Four posts hold the rear panel of a robot's drive housing 300 mm behind its front plate, and 1200 are needed a year. At the front an M8 screw enters each post by 13.5 mm, at the rear another by 14 mm, both on the post's own axis. A sleeve-shaped cover slides over all four: its inner faces lie 9 mm outside the post's axis on two sides and meet in a corner of 2 mm radius, while inboard 12 mm are free. The spacing also sets how far the foam seals at the cover's ends are squeezed, so all four must be equally long. The panel weighs about 1.5 kg, and someone may lean on it with 100 N. Inside the cover it is dry.

With a straight axis and nothing along its length, this is a piece of bar. I take 16 mm square 6061, saw it, mill both ends to 300 mm and tap them. The milled length matters most, since together with the cover's own 294.6 mm it decides the squeeze of the seals: 2.7 mm are left for each.

Square bar suits the cover better than round: its two outer faces guide the sleeve with 1 mm of play, and its sharp corner still clears the 2 mm radius by 0.6. Round an M8 thread, 16 mm leaves 4 mm of wall.

Leaning on the panel, together with its weight, puts 28.7 N on each post, 300 mm from the plate: 8610 Nmm over 657 mm³, with the hole taken off, is 13 MPa. The threads are 18 mm deep at both ends, so either screw stops at least 4 mm short of the thread's end, and the post can go in either way round. In the dry it needs no coating.

CAD program (FreeCAD, mm):

```python
"""Cover post."""

import FreeCAD as App
import Part
from FreeCAD import Vector

PITCH = {3: 0.5, 4: 0.7, 5: 0.8, 6: 1, 8: 1.25, 10: 1.5}
TAP_DRILL = {3: 2.5, 4: 3.3, 5: 4.2, 6: 5, 8: 6.8, 10: 8.5}
POST_W, POST_L, POST_THREAD = 16, 300, 18


def bore(shape, diameter, depth, point, direction):
    """A hole that runs from point along direction."""
    return shape.cut(Part.makeCylinder(diameter / 2, depth, point, direction))


def drill_depth(size, thread):
    return thread + 3 * PITCH[size]


def tapped(shape, size, thread, point, direction):
    """A blind tapped hole that runs from point along direction."""
    shape = bore(shape, size, thread, point, direction)
    return bore(shape, TAP_DRILL[size], drill_depth(size, thread), point, direction)


post = Part.makeBox(POST_L, POST_W, POST_W, Vector(0, -POST_W / 2, -POST_W / 2))
post = tapped(post, 8, POST_THREAD, Vector(0, 0, 0), Vector(1, 0, 0))
post = tapped(post, 8, POST_THREAD, Vector(POST_L, 0, 0), Vector(-1, 0, 0))

result = post
Part.show(result)
```
